Each rotor core of our stepper motor is a stack of 23 iron sheets, 11.5 mm long. This is the sheet that closes it. A motor has four cores, so we need 80,000 a year.

The sheet before it has four pegs, 1.62 mm in diameter and 0.25 mm high, on a radius of 11 mm at 90 degree spacing. They must hold this sheet. Its other face lies against a flat ring magnet of 32 x 10.5 mm, against the next core or, on the last core, free. Nothing may stand out there.

The core is pressed on a knurled shaft of 10.08 mm. It turns in a stator bore of 35 mm with a gap of 0.065 mm, and 50 teeth give the 1.8 degree step. The stator's teeth are about 0.7 mm wide at the tip. The rim is ground once all cores are on the shaft.

A closing sheet has to grip its neighbour's pegs without making pegs of its own. So it gets four plain holes of 1.6 mm, right through, at 11 mm radius. The 1.62 mm pegs press into them with 0.02 mm of grip and end halfway through the 0.5 mm sheet, which leaves the outer face flat for the magnet.

It is stamped from M400-50A electrical steel, 11.5 / 23 = 0.5 mm thick. The 10 mm bore is 0.08 mm smaller than the knurl, for the press fit.

Fifty gaps, at the finished rim 1.45 mm wide, 0.9 mm at the bottom and 1 mm deep, leave tips of π × 34.87 / 50 - 1.45 = 0.74 mm, close to the stator's. The teeth widen toward their root, so the flux is crowded only at the tip. The finished rim is 34.87 mm js5, reached by grinding the whole rotor, because single sheets can't be stamped and pressed on that closely. A sheet stamped at this size would leave nothing to grind: a clean-up of only 0.05 mm a side would open the gap to the stator from 0.065 to 0.115 mm. So the rim is stamped at 34.87 + 2 × 0.1 = 35.07 mm, with the flanks of the gaps carried on outward. The 22 sheets before this one are ground with it and need the same stamped rim of 35.07 mm, which is asked of their designer.

The part in CadQuery (millimetres):

```python
"""Rotor end lamination."""

import math
import cadquery as cq

SHEET = 0.5
BORE_D = 35
DIMPLE_D = 1.6  # half-sheared interlocks
AIR_GAP = 0.065
ROTOR_D = BORE_D - 2 * AIR_GAP  # finished
RIM_STOCK = 0.1  # left a side, for grinding the whole rotor
ROTOR_TEETH = 50
ROTOR_GAP = (1.45, 0.9, 1)
ROTOR_DIMPLE_R = 11
CORE_BORE = 10


def turned(point, degrees):
    c, s = math.cos(math.radians(degrees)), math.sin(math.radians(degrees))
    return point[0] * c - point[1] * s, point[0] * s + point[1] * c


def four(point):
    return [turned(point, 90 * k) for k in range(4)]


ROTOR_DIMPLES = four((ROTOR_DIMPLE_R, 0))


def gap_corners(radius, sizes, way):
    """The gap between two teeth about +y, cut outward (way 1) or inward (-1) from a circle."""
    mouth, bottom, depth = sizes
    lead = (mouth - bottom) / 2 / depth * 0.3
    right = [(mouth / 2 + lead, radius - way * 0.3), (bottom / 2, radius + way * depth)]
    corners = right + [(-x, y) for x, y in reversed(right)]
    return corners[::way]


corners = gap_corners(ROTOR_D / 2, ROTOR_GAP, -1)
gaps = cq.Workplane("XY")
for k in range(ROTOR_TEETH):
    gaps = gaps.polyline([turned(p, 360 / ROTOR_TEETH * k) for p in corners]).close()

sheet = (
    cq.Workplane("XY")
    .circle(ROTOR_D / 2 + RIM_STOCK)
    .circle(CORE_BORE / 2)
    .extrude(SHEET)
    .cut(gaps.extrude(SHEET))
)

dimples = cq.Workplane("XY").pushPoints(ROTOR_DIMPLES).circle(DIMPLE_D / 2).extrude(SHEET)

result = sheet.cut(dimples)
```
